Two radio amplifiers on a satellite's side wall give off up to 110 W each. The outside of that wall is the radiator. The heat must be spread along the wall and passed through it. Two walls, so two pieces a year.

Datum: the wall's centreline for x, the launch plane for height z.
- The wall is a 25 mm honeycomb sandwich. Heat crosses it well only at the aluminium spools round its bolts.
- Each amplifier covers 256 x 110 mm, centred at x = ±160, z = 1244. Its four M5 screws sit 136 mm to each side of that centre and 43 mm above and below it. They are driven from inside, with no access behind.
- Cables pass through 12 mm holes at (340, 1290), (340, 1272) and (372, 1215).
- Free wall: x within ±509, z from 1174 to 1380. Just above, at z = 1388 and 436 to 486 mm to each side, the Sun sensors' screws and cables come through.

Launch gives 10 g. Mass counts.

Heat must travel sideways first, so I want a thick conductor: a flat plate of aluminium 6061-T6, laser cut, then drilled and tapped. It measures 920 x 190 x 10 mm and weighs 4.7 kg.

The thickness follows from the plate's ends. About 41 of an amplifier's 110 W must flow out over the last 172 mm. The drop is 41 x 0.172 / (2 x 167 x 0.0019) = 11 K. At 5 mm it would be 22 K; more thickness would cost mass for a few kelvin.

To get through the honeycomb, 46 M4 screws clamp the plate, in two rows at 40 mm pitch just above the amplifiers. Each brings an aluminium spool that bridges the core.

The amplifiers' eight M5 holes are tapped in the plate, since no nut can be reached. Three 12 mm holes pass the cables.

CAD program (FreeCAD, mm):

```python
"""Heat spreader. Here y is the brief's height z, and z runs through the thickness, from the wall's inner face inward."""

import math
import FreeCAD as App
import Part
from FreeCAD import Vector

SPREADER_W, SPREADER_LOW, SPREADER_HIGH, SPREADER_T = 920, 1180, 1370, 10
SPREADER_SCREWS = [(40 * k, z) for z in (1308, 1348) for k in range(-11, 12)]
COAX_HOLES, S_BAND_HOLE = ((340, 1290), (340, 1272)), (372, 1215)  # the first two carry cables in the near wall, and vent the bay in the far one
CABLE_HOLE = 12
FOOT = 16
UNITS = {"Battery": (190, 160, 220), "Power conditioner": (280, 200, 220), "Clock control unit": (170, 260, 140), "Signal generator": (300, 220, 190),
         "Upconverter": (280, 200, 160), "Multiplexer": (260, 260, 110), "S-band radio": (190, 160, 90), "Gyro": (120, 110, 100),
         "Rubidium clock": (210, 124, 117), "Amplifier": (256, 110, 70), "Radiation monitor": (150, 130, 70), "Particle spectrometer": (150, 130, 50), "RF switch": (90, 92, 60)}
AMPLIFIER_AT = (160, 1244)


def sin(degrees):
    return math.sin(math.radians(degrees))


def cos(degrees):
    return math.cos(math.radians(degrees))


def four(x, y):
    return [(i * x, j * y) for i in (-1, 1) for j in (-1, 1)]


def moved(points, x, y, turn=0.0):
    return [(x + u * cos(turn) - v * sin(turn), y + u * sin(turn) + v * cos(turn)) for u, v in points]


def feet(unit):
    length, width, _ = UNITS[unit]
    return four(length / 2 + FOOT / 2, width / 2 - 12)


AMPLIFIER_SCREWS = [p for side in (1, -1) for p in moved(feet("Amplifier"), side * AMPLIFIER_AT[0], AMPLIFIER_AT[1])]


def drill(shape, diameter, depth, *places):
    """Holes that run down from each place, against its z."""
    return shape.cut([Part.makeCylinder(diameter / 2, depth, place, Vector(0, 0, -1)) for place in places])


def at_height(points, z):
    return [Vector(x, y, z) for x, y in points]


def block(xs, ys, zs):
    return Part.makeBox(abs(xs[1] - xs[0]), abs(ys[1] - ys[0]), abs(zs[1] - zs[0]), Vector(min(xs), min(ys), min(zs)))


plate = block((-SPREADER_W / 2, SPREADER_W / 2), (SPREADER_LOW, SPREADER_HIGH), (0, SPREADER_T))
for size, points in ((4, SPREADER_SCREWS), (5, AMPLIFIER_SCREWS), (CABLE_HOLE, [*COAX_HOLES, S_BAND_HOLE])):
    plate = drill(plate, size, SPREADER_T, *at_height(points, SPREADER_T))

result = plate
Part.show(result)
```
